Four of these carry a 75 g camera pod on a drone whose rotors shake it at 150 Hz. The pod should feel no more than a fifth of that.

Each one joins two 2 mm sheets, 6 mm apart face to face, through 6 mm holes in line. It must go in by hand without tools. The pod moves up to 1.5 mm down and 1 mm up.

An M2 screw runs down the axis with a 7 mm washer at each end, as a safety catch. It should be held at the upper sheet, where it belongs to the pod, and hang free at the lower one, or it would bridge the rubber. Neighbouring axes are 11 mm apart, and below the lower sheet there is a slot only 9 mm wide. Frost, sun, a warm transmitter nearby. Yearly need: 1,200.

To pass a fifth at 150 Hz, the pod must swing below about 61 Hz. Four dampers of 2 N/mm give √(8,000 / 0.075) / 2π = 52 Hz, and about a seventh of the shake. That stiffness is an estimate for 30 Shore A silicone and has to be measured.

A solid plug would be too stiff. The barrel is 9 mm across and hollowed to 6.6 mm, so its wall is 1.2 mm and can bulge. Necks of 6 mm fill the holes, and soft 8 mm flanges button through them. They also fit the 9 mm slot.

The upper end closes to 1.8 mm and grips the M2 screw; below, the bore is 4.4 mm and leaves it free. Silicone stays soft in frost and stands the warmth. With 1,200 a year, a small compression mould with a core pin pays, and the rubber is stripped off the pin.

The model, in build123d:

```python
"""Damper. z = 0 is the foot of the barrel."""

from build123d import *

DAMPER_D, DAMPER_NECK, DAMPER_FLANGE_D, DAMPER_SHOULDER_R = 9, 6, 8, 1.4
DAMPER_BARREL, DAMPER_GROOVE, DAMPER_FLANGE = 6, 2, 1.2
DAMPER_BORE, DAMPER_HOLLOW = 4.4, 6.6  # 2 N/mm each in 30 Shore A: a 75 g pod swings at 52 Hz, and feels a seventh of the rotors' 150 Hz at hover
DAMPER_GRIP = 1.8  # the upper neck grips the retaining screw, which hangs free in the lower one


def outline(corners, radius=0):
    """A closed outline through the corners, each rounded by its own radius or by the common one."""
    with BuildSketch() as shape:
        Polygon(*[c[:2] for c in corners], align=None)
        for c in corners:
            if r := c[2] if len(c) > 2 else radius:
                fillet(shape.vertices().sort_by_distance((*c[:2], 0))[0], r)
    return shape.sketch


def damper_section():
    """From the screw's hole down the inside, and up the outside."""
    bore, neck, flange, top = DAMPER_BORE / 2, DAMPER_NECK / 2, DAMPER_FLANGE_D / 2, DAMPER_BARREL + DAMPER_GROOVE
    turned = lambda corners: [(c[0], DAMPER_BARREL - c[1], *c[2:]) for c in reversed(corners)]
    inside = [(bore, DAMPER_BARREL - 0.7, 0.3), (DAMPER_HOLLOW / 2, DAMPER_BARREL - 1.3, 0.8)]
    outside = [(DAMPER_D / 2, DAMPER_BARREL, DAMPER_SHOULDER_R), (neck, DAMPER_BARREL), (neck, top), (flange, top, 0.5), (flange, top + DAMPER_FLANGE, 0.5)]
    grip = [(DAMPER_GRIP / 2, top + DAMPER_FLANGE), (DAMPER_GRIP / 2, top - 0.5), (bore, DAMPER_BARREL + 0.5)]
    return outline([*grip, *inside, *turned(inside), (bore, -DAMPER_GROOVE - DAMPER_FLANGE), *turned(outside), *outside])


with BuildPart() as damper:
    revolve(Plane.XZ * damper_section(), Axis.Z)

result = damper.part
```
